A pool cleaner's folding handle turns on two short journals, one at each side. Each journal also has to hold the nut of the M6 bolt that clamps the arm, in a place no spanner reaches.

Measure inboard from the inner face of the arm's 14 mm spacer. That face has a cross slot 3.2 mm wide and 1.7 deep, and the spacer is keyed to the arm. The bearing piece lies between 0.2 and 11.4 mm: on one side a plastic bore of 9.75 mm, on the other a rubber block. The bolt's tip ends at 21.2 mm; on the side with the plastic bore, a rib of the chassis stands at 22.2. Rails above and below leave 18 mm.

The nut is a plain M6, 10 mm across flats and 5.2 high. The bolt is tightened to 1 N m. Lifting can put 200 N on one journal. It works in water, ungreased, and we use 20,000 a year.

Acetal slides well in water without grease, so the journal itself can be the bearing face. It is 9.6 mm across and 11.6 long, which leaves the bearing piece free between the spacer and a 15.6 mm shoulder.

The nut sits inside that shoulder, in a slot 5.4 mm wide that opens to one side. The slot's flats, 9.96 mm apart, keep it from turning. M6 nuts measure 9.78 to 10 mm across flats: those under 9.96 slide in by hand, and the largest, up to 0.04 mm too wide, take a firm push. One slide in the injection mould forms the slot.

The nut's torque has to go somewhere. Two dogs, 3 mm wide and 1.5 high, enter the spacer's cross slot and so key the nut to the arm. If friction took no share, 1 N m would press them with about 60 MPa, which is near acetal's limit. This is why the bolt must not be tightened further. On one side the chassis rib, 0.6 mm behind, keeps the dogs in their slot; on the other the rubber's grip must.

CAD program (build123d, mm):

```python
"""Pivot sleeve. z runs outboard along the bolt; the spacer's inner face lies at z = 193.2."""

import math
from build123d import *

BOTH = (1, -1)
DRAFT = 1
FINE_DRAFT = 0.65
CLEAR = {3.5: 3.9, 4.2: 4.6, 4: 4.5, 6: 6.4}
ARM_PAD_X = 204.8
JOURNAL_D = 9.6
JOURNAL_X = (181.6, 193.2)
SLEEVE_D, SLEEVE_X, PIVOT_NUT_X, DOG = 15.6, 171.6, 180.2, (3, 1.5)
PIVOT_NUT_H = 5.2


def tan(degrees):
    return math.tan(math.radians(degrees))


def boss(d, start, end, spots=((0, 0),), draft=DRAFT, plane=Plane.XY):
    """Round posts along the plane's normal, d across at start and drawing in toward end."""
    h, tip = abs(end - start), d / 2 - abs(end - start) * tan(draft)
    seats = [Plane(plane.from_local_coords((u, v, start)), x_dir=plane.x_dir, z_dir=plane.z_dir * (end - start)) for u, v in spots]
    return [Solid.make_cone(d / 2, tip, h, seat) if draft else Solid.make_cylinder(d / 2, h, seat) for seat in seats]


def rounded(w, h, r):
    """A rectangle with round corners, or a slot where they meet."""
    with BuildSketch() as outline:
        if not r:
            Rectangle(w, h)
        elif 2 * r < min(w, h) - 0.01:
            RectangleRounded(w, h, r)
        else:
            SlotOverall(max(w, h), min(w, h), rotation=90 * (h > w))
    return outline.face()


def drawn(face, start, end, draft):
    """A face on z = 0 drawn from start to end, narrowing by the draft."""
    way = Vector(0, 0, end - start)
    face = Pos(0, 0, start) * (face if face.normal_at().dot(way) > 0 else -face)
    return Solid.extrude_taper(face, way, draft) if draft else Solid.extrude(face, way)


def pad(w, h, start, end, spots=((0, 0),), r=0, draft=DRAFT, plane=Plane.XY):
    """Ribs, lugs and pockets along the plane's normal, w x h at start and drawing in toward end."""
    d = abs(end - start) * tan(draft)
    if draft < 0:
        return pad(w - 2 * d, h - 2 * d, end, start, spots, r and r - d, -draft, plane)
    if r or not draft:
        solid = drawn(rounded(w, h, r), start, end, draft)
    else:
        way = math.copysign(1, end - start)
        solid = Solid.make_wedge(w, abs(end - start), h, d, d, w - d, h - d, Plane((-w / 2, way * h / 2, start), x_dir=(1, 0, 0), z_dir=(0, -way, 0)))
    return [plane.location * Pos(u, v) * solid for u, v in spots]


def prism(corners, start, end, plane=Plane.XY):
    """A polygon drawn out along the plane's normal."""
    face = Face(Wire.make_polygon([plane.from_local_coords((u, v, start)) for u, v in corners]))
    return Solid.extrude(face, plane.z_dir * (end - start))


def nut_slot(reach=SLEEVE_D):
    """The nut slides in from +y, and is then held both ways along the bolt."""
    flats, corner = 9.96, 9.96 * tan(30)
    return prism([(0, -corner), (flats / 2, -corner / 2), (flats / 2, reach), (-flats / 2, reach), (-flats / 2, -corner / 2)], PIVOT_NUT_X - PIVOT_NUT_H - 0.2, PIVOT_NUT_X)


with BuildPart() as sleeve:
    add(boss(JOURNAL_D, JOURNAL_X[0], JOURNAL_X[1] + DOG[1], draft=FINE_DRAFT) + boss(SLEEVE_D, JOURNAL_X[0], SLEEVE_X))
    add(pad(JOURNAL_D, JOURNAL_D, JOURNAL_X[1], ARM_PAD_X, [(s * (JOURNAL_D + DOG[0]) / 2, 0) for s in BOTH], draft=0), mode=Mode.SUBTRACT)  # two dogs stay
    add([nut_slot(), *boss(CLEAR[6], SLEEVE_X, PIVOT_NUT_X - PIVOT_NUT_H), *boss(CLEAR[6] - 0.2, PIVOT_NUT_X, ARM_PAD_X, draft=-FINE_DRAFT)], mode=Mode.SUBTRACT)

result = sleeve.part
```
